To set a torch's height, a steel pinion of module 0.8 and 17 teeth drives a toothed strip on a round bar. The strip lies in a seat 6.45 mm wide and 2 mm deep; the pinion's axis is 11 mm above the seat's floor. From the strip's lower end, the seat has M3 threads at 4.5 and 147.5 mm, and the pinion travels from 35 to 117 mm. The housing around the pinion reaches 28 mm to each side of it, where it closes over the strip from about 7 mm above the seat's floor, but for a slit of 3.2 mm; nothing else ends the travel. The force along the strip is about 70 N, moved by hand in a dusty shop. 300 strips a year.

With a pitch radius of 6.8 mm, the pitch line lies 11 - 6.8 = 4.2 mm above the floor, so the strip is 5 mm high. Teeth 1.8 mm deep leave 3.2 mm beneath them. The width is 6.35 mm, a drawn size that drops into the seat.

Brass runs well against steel with little grease. Tooth stress is low: 70 / (6.35 x 0.8 x 0.48) = 29 MPa.

The strip is 152 mm long, with plain ends of about 11 mm for the 3.4 mm screw holes. Cap screws stand on top of it on purpose: their heads meet the housing and end the travel before the pinion leaves the teeth.

Flat bar of 6.35 x 5 mm is not a stock size, so drawn quarter-inch square bar is sawn to length, milled down to 5 mm, then toothed and drilled; its sides and underside stay as drawn.

The part in FreeCAD (millimetres):

```python
"""Upright rack; x runs up the bar from a point 55 mm above the strip's lower end, z from the seat's floor."""

import math
import FreeCAD as App
import Part
from FreeCAD import Vector

CLEAR = {3: 3.4, 4: 4.5, 5: 5.5, 6: 6.6, 8: 9}  # ISO 273 medium
KNOB_PINION = {"module": 0.8, "backlash": 0.08}
RACK_WIDTH = 6.35
RACK_HEIGHT = 5
RACK_LAND = 10
RACK_PITCH = math.pi * KNOB_PINION["module"]
UPRIGHT_RACK_SPAN = (-55, 97)


def rack_screws(span):
    return span[0] + 4.5, span[1] - 4.5


def rack_gaps(span):
    return range(math.ceil((span[0] + RACK_LAND) / RACK_PITCH), math.floor((span[1] - RACK_LAND) / RACK_PITCH) + 1)


def rack_holes(span):
    return [Part.makeCylinder(CLEAR[3] / 2, RACK_HEIGHT, Vector(x, 0, 0)) for x in rack_screws(span)]


span = UPRIGHT_RACK_SPAN

module, slope = KNOB_PINION["module"], math.tan(math.radians(20))
half = RACK_PITCH / 4 + KNOB_PINION["backlash"] / 2
floor, mouth = half - 1.25 * module * slope, half + module * slope
gap = [(-mouth, RACK_HEIGHT), (-floor, RACK_HEIGHT - 2.25 * module), (floor, RACK_HEIGHT - 2.25 * module), (mouth, RACK_HEIGHT)]

outline = [(span[0], 0), (span[0], RACK_HEIGHT)]
for k in rack_gaps(span):
    outline += [(k * RACK_PITCH + x, z) for x, z in gap]
outline += [(span[1], RACK_HEIGHT), (span[1], 0), (span[0], 0)]

profile = Part.makePolygon([Vector(x, -RACK_WIDTH / 2, z) for x, z in outline])
strip = Part.Face(profile).extrude(Vector(0, RACK_WIDTH, 0))
strip = strip.cut(rack_holes(span))

result = strip
Part.show(result)
```
